The holding brake of a servo motor is shut by springs and opened by a magnet, and this piece is the magnet's fixed half, which also houses the springs. From its seat on the motor's end shield, which has a 34 mm locating bore 2.5 deep and three M4 threads on a 76 mm circle at 90, 210 and 330°, the pole face must lie 17 mm to the rear; a hub of 26 mm turns inside, and the surrounding room is 99 mm wide, of which leads need 5 mm a side. It takes a 24 V coil (65.6 outside, 44.4 inside, 11 high) with its leads, six springs 7 mm thick that give 85 N each at 14.2 mm when the armature stands 0.2 mm off, and three M4 screws with spacers on the same circle, which close the brake; each spacer lies on the pole face with an 8 mm shoulder and reaches into the piece with a 5.9 mm spigot 2.5 long; 5,000 a year.

The piece has to carry magnetic flux, so it is soft steel, S235. It is turned from bar and then milled and drilled, with zinc plating against rust.

At 86 mm outside it leaves 6.5 mm for the leads. The bore is 28 mm, 1 mm clear of the hub all round. A ring pocket from 44 to 66 mm, 12 deep, holds the coil with 0.2 mm a side for potting. The steel inside and outside it forms the two poles.

Springs and screws share the 76 mm circle in the outer pole, which leaves the narrower inner pole whole. The spring holes are 7.3 mm and 14 deep, so with the 0.2 mm gap each spring has its 14.2 mm. Three clearance holes of 4.5 mm take the mounting screws. Between them are three M4 threads, each with a 6 mm recess that seats a spacer. A slot 5 mm wide leads the coil's wires out at 315°, between a spring and a screw. A 34 mm pilot centres the body on the shield.

CAD program (OpenSCAD, mm):

```openscad
// Brake body. The pot of the brake's magnet; z = 0 lies on the shield.

$fn = 96;
FN_LARGE = 192;
eps = 0.01;

LEAD_IN = 0.5;
PILOT_PLAY = 0.03;
CLEAR_M4 = 4.5;
BRAKE_D = 86;
BRAKE_L = 17;
BRAKE_BORE = 28;
BRAKE_PILOT_D = 34;
BRAKE_PILOT_L = 2;
BRAKE_PCD = 76;
BRAKE_SCREW_D = 4;
BRAKE_SCREW_ANGLE = 30;
BRAKE_LEAD_ANGLE = 315;
BRAKE_LEAD_W = 5;
BRAKE_LEAD_DEPTH = 7;
POCKET_ID = 44;
POCKET_D = 66;
POCKET_DEPTH = 12;
SPRINGS = 6;
SPRING_HOLE_D = 7.3;
SPRING_HOLE_DEPTH = 14;
SPACER_SEAT_D = 6;
SPACER_SEAT_DEPTH = 3;
SPACER_SEAT_LEAD = 0.3;

function polar(radius, angle) = [radius * cos(angle), radius * sin(angle)];

function circle_of(diameter, count, start = 0) =
    [for (k = [0 : count - 1]) polar(diameter / 2, start + 360 * k / count)];

BRAKE_SCREWS = circle_of(BRAKE_PCD, 3, BRAKE_SCREW_ANGLE);
BRAKE_MOUNTS = circle_of(BRAKE_PCD, 3, BRAKE_SCREW_ANGLE + 60);
SPRING_PLACES = circle_of(BRAKE_PCD, SPRINGS, BRAKE_SCREW_ANGLE + 30);

BRAKE_PILOT_R = (BRAKE_PILOT_D - PILOT_PLAY) / 2;
BRAKE_BACK = [
    [BRAKE_PILOT_R - 0.3, -BRAKE_PILOT_L],
    [BRAKE_PILOT_R, 0.3 - BRAKE_PILOT_L],
    [BRAKE_PILOT_R, 0],
    [BRAKE_D / 2 - LEAD_IN, 0],
    [BRAKE_D / 2, LEAD_IN]
];
BRAKE_POLE = [
    [BRAKE_D / 2, BRAKE_L - LEAD_IN],
    [BRAKE_D / 2 - LEAD_IN, BRAKE_L]
];
BRAKE_HOLE = [
    [BRAKE_BORE / 2 + LEAD_IN, BRAKE_L],
    [BRAKE_BORE / 2, BRAKE_L - LEAD_IN],
    [BRAKE_BORE / 2, -BRAKE_PILOT_L]
];

module at(places) {
    for (p = places)
        translate(p) children();
}

module pocket() {
    translate([0, 0, BRAKE_L - POCKET_DEPTH])
        linear_extrude(POCKET_DEPTH + eps)
            difference() {
                circle(d = POCKET_D, $fn = FN_LARGE);
                circle(d = POCKET_ID, $fn = FN_LARGE);
            }
}

// Seat with a 45 degree lead-in at its mouth
module spacer_seat() {
    r = SPACER_SEAT_D / 2;
    rotate_extrude()
        polygon([
            [0, -SPACER_SEAT_DEPTH],
            [r, -SPACER_SEAT_DEPTH],
            [r, -SPACER_SEAT_LEAD],
            [r + SPACER_SEAT_LEAD + eps, eps],
            [0, eps]
        ]);
}

module lead_slot() {
    length = (BRAKE_D - POCKET_D) / 2 + 4;
    rotate([0, 0, BRAKE_LEAD_ANGLE])
        translate([BRAKE_PCD / 2 - length / 2, -BRAKE_LEAD_W / 2, BRAKE_L - BRAKE_LEAD_DEPTH])
            cube([length, BRAKE_LEAD_W, BRAKE_LEAD_DEPTH + eps]);
}

module body() {
    difference() {
        rotate_extrude($fn = FN_LARGE)
            polygon(concat(BRAKE_BACK, BRAKE_POLE, BRAKE_HOLE));

        pocket();

        at(SPRING_PLACES)
            translate([0, 0, BRAKE_L - SPRING_HOLE_DEPTH])
                cylinder(h = SPRING_HOLE_DEPTH + eps, d = SPRING_HOLE_D);

        at(BRAKE_MOUNTS)
            translate([0, 0, -eps])
                cylinder(h = BRAKE_L + 2 * eps, d = CLEAR_M4);

        at(BRAKE_SCREWS) {
            translate([0, 0, -eps])
                cylinder(h = BRAKE_L + 2 * eps, d = BRAKE_SCREW_D);
            translate([0, 0, BRAKE_L])
                spacer_seat();
        }

        lead_slot();
    }
}

body();
```
